We need the barrel of a rodless air cylinder, which is also the carriage's track. Heights are from the mounting face, x from the centreline.

- Bore 25 mm, axis at 20; 360 mm between the heads. Working pressure 0.8 MPa, proof 1.2.
- A 2.8 mm neck travels through a 5 mm slot on top. The sealing belt's lips, 8.7 across, seat on 38° flanks; its ridges, 5.6 across, catch above height 35.
- A 16 mm steel band lies at 36.7 on magnet strips 3 mm wide, at x ±6.
- Bearing strips run at x 10.6 to 16.2, on a slope from 37.4 to 38.4.
- Stop clamps hook at 45° under lips at (±20, 35.8).
- Heads: O-ring spigots, and M4 screws at (12, 31.5), (-12, 31.5) and (-11, 6), turned half round at the far end. Air passages at x ±16.3, height 12.4.
- Switch grooves on both sides: 5 mm mouth, 6.8 inside.
- Side supports grip a groove low on each side, 4 mm deep, its mouth from height 5.5 to 9.7.

10,000 a year, in various lengths.

Everything except the end holes and chamfers is constant along the length, so this is an extrusion in 6063-T6, and one die serves all lengths. It is pressed with a web across the slot to keep the bore round, then sawn, faced, tapped and slit. Hard anodising resists the seals and strips.

The slot makes the section a C that pressure tries to open. The floor under the bore is 7.5 mm thick. At 1.2 MPa it sees 6 x 488 / 7.5² = 52 MPa in bending plus 4 MPa in tension, which is low for this alloy. The switch grooves stop at x = 17.6 and leave 5.1 mm of wall.

Above the 5 mm throat the slot widens to 5.8 mm over a 45° step, and the belt's ridges snap behind it. The flanks run out into the bore without a step, so the belt's lips can feather out there. A 0.6 mm chamfer at each end of the bore lets the spigot's O-ring in uncut.

The model, in CadQuery:

```python
"""Tube."""

import math
import cadquery as cq

SIDES = (1, -1)

M4_D, M4_DRILL = 4, 3.3

BORE, STROKE = 25, 200
BORE_R = BORE / 2
AXIS_Z = 20  # bore axis above the mounting face
TUBE_L, TUBE_W, TUBE_H = STROKE + 160, 46, 38.5
TUBE_END = TUBE_L / 2
LIP_X, LIP_Z, FLAT_X = 20, 35.8, 17  # the top lips, which the adjusters grip
TRACK_X, TRACK_Z = 8.2, 37  # inner edge of the sloping bearing tracks
VEE_X, VEE_Z, LEDGE_X, LEDGE_Z = 16.4, 32.2, 21, 28.5
SWITCH_Z, SWITCH_MOUTH, SWITCH_ROOM, SWITCH_LIP, SWITCH_X = 21.7, 5, 6.8, 1.3, 17.6  # T groove for position switches
FOOT_Z, RIB_Z, SUPPORT_X = 5.5, 9.7, 19  # groove for side supports
RELIEF_X, RELIEF_H = (7, 16), 1  # two reliefs in the underside
SLOT_W, SLOT_EDGE, BORE_LEAD = 5, 0.3, 0.6
SEAT_W, SEAT_SLOPE = 8.7, 38  # the seats of the belt's lips, which run out into the bore without a step
CATCH_Z, CATCH_W = 15, 5.8  # above this 45 degree step, from the bore axis, the slot is wider
STRIP_X, STRIP_W, STRIP_H = 6, 3, 1.5  # magnet strips beside the slot
PASSAGE_X, PASSAGE_Z, PASSAGE_D = 16.3, 12.4, 4.5  # two lengthwise air passages
HEAD_SCREWS = [(12, 31.5), (-12, 31.5), (-11, 6)]  # x, z
BAND_SEAT = 0.3
BAND_Z = TRACK_Z - BAND_SEAT


def outline(corners):
    """A closed outline through (u, v) or (u, v, corner radius)."""
    points = [corner[:2] for corner in corners]
    sketch = cq.Sketch().polygon([*points, points[0]])
    for u, v, radius in (corner for corner in corners if len(corner) == 3):
        sketch = sketch.vertices(cq.selectors.NearestToPointSelector((u, v, 0))).fillet(radius).reset()
    return sketch


def both_sides(half):
    return [*half, *[(-corner[0], *corner[1:]) for corner in reversed(half)]]


def across(y):
    """The plane across the tube at y: x to the right, z up, its normal toward -y."""
    return cq.Workplane("XZ", origin=(0, y, 0))


def drill(body, at, along, d, depth, sink, flat=False, thread_d=None, thread_depth=0):
    """A hole from its mouth along a direction; sink is the diameter of a 90 degree lead-in."""
    r, mouth = d / 2, (thread_d or d) / 2
    corners = [(0, 0), (sink / 2, 0), (mouth, sink / 2 - mouth)]
    if thread_d:
        corners += [(mouth, thread_depth), (r, thread_depth)]
    corners += [(r, depth), (0, depth + (0 if flat else r / math.tan(math.radians(59))))]
    tool = cq.Workplane("XZ").polyline(corners).close().revolve(360, (0, 0, 0), (0, 1, 0))
    mouth_plane = cq.Plane(origin=at, xDir=(1, 0, 0), normal=along)
    return body.cut(cq.Workplane(obj=tool.val().moved(mouth_plane.location)))


def seat_z(x):
    """The sloping seat of a belt lip, from the bore axis."""
    return math.sqrt(BORE_R**2 - (SEAT_W / 2) ** 2) + (SEAT_W / 2 - x) * math.tan(math.radians(SEAT_SLOPE))


side = TUBE_W / 2
switch = [(side, SWITCH_MOUTH / 2, 0.4), (side - SWITCH_LIP, SWITCH_MOUTH / 2), (side - SWITCH_LIP, SWITCH_ROOM / 2), (SWITCH_X, SWITCH_ROOM / 2, 0.8)]
half = [
    (RELIEF_X[0], 0), (RELIEF_X[0] + RELIEF_H, RELIEF_H), (RELIEF_X[1] - RELIEF_H, RELIEF_H), (RELIEF_X[1], 0),
    (side, 0, 0.6), (side, FOOT_Z, 0.6), (SUPPORT_X, FOOT_Z, 0.5), (SUPPORT_X, RIB_Z - 2, 0.5), (side, RIB_Z, 0.5),
    *[(x, SWITCH_Z - z, *r) for x, z, *r in switch], *[(x, SWITCH_Z + z, *r) for x, z, *r in reversed(switch)],
    (side, LEDGE_Z, 0.6), (LEDGE_X, LEDGE_Z, 0.5), (VEE_X, VEE_Z, 0.8), (LIP_X, LIP_Z, 0.5), (LIP_X, TUBE_H, 0.5), (FLAT_X, TUBE_H),
    (TRACK_X, TRACK_Z), (TRACK_X, BAND_Z),
]
throat, wide, step = SLOT_W / 2, CATCH_W / 2, AXIS_Z + CATCH_Z
slot = [
    (SEAT_W / 2 + 1, AXIS_Z + seat_z(SEAT_W / 2 + 1)), (throat, AXIS_Z + seat_z(throat), 0.5), (throat, step, 0.3), (wide, step + wide - throat),
    (wide, BAND_Z - SLOT_EDGE), (wide + SLOT_EDGE, BAND_Z),
]

tube = across(TUBE_END).placeSketch(outline(both_sides(half))).extrude(TUBE_L)
tube = tube.cut(across(TUBE_END).placeSketch(outline(both_sides(slot))).extrude(TUBE_L))
tube = tube.cut(across(TUBE_END).center(0, AXIS_Z).circle(BORE_R).extrude(TUBE_L))
tube = tube.cut(
    across(TUBE_END)
    .pushPoints([(s * STRIP_X, BAND_Z - STRIP_H / 2) for s in SIDES])
    .rect(STRIP_W + 0.3, STRIP_H)
    .extrude(TUBE_L)
)
tube = tube.cut(
    across(TUBE_END)
    .pushPoints([(s * PASSAGE_X, PASSAGE_Z) for s in SIDES])
    .circle(PASSAGE_D / 2)
    .extrude(TUBE_L)
)

for s in SIDES:
    for x, z in HEAD_SCREWS:
        tube = drill(tube, (s * x, s * TUBE_END, z), (0, -s, 0), M4_DRILL, 13.5, sink=4.4, thread_d=M4_D, thread_depth=11)
    tube = drill(tube, (0, s * TUBE_END, AXIS_Z), (0, -s, 0), BORE - 1, 2, sink=BORE + 2 * BORE_LEAD, flat=True)

result = tube
```
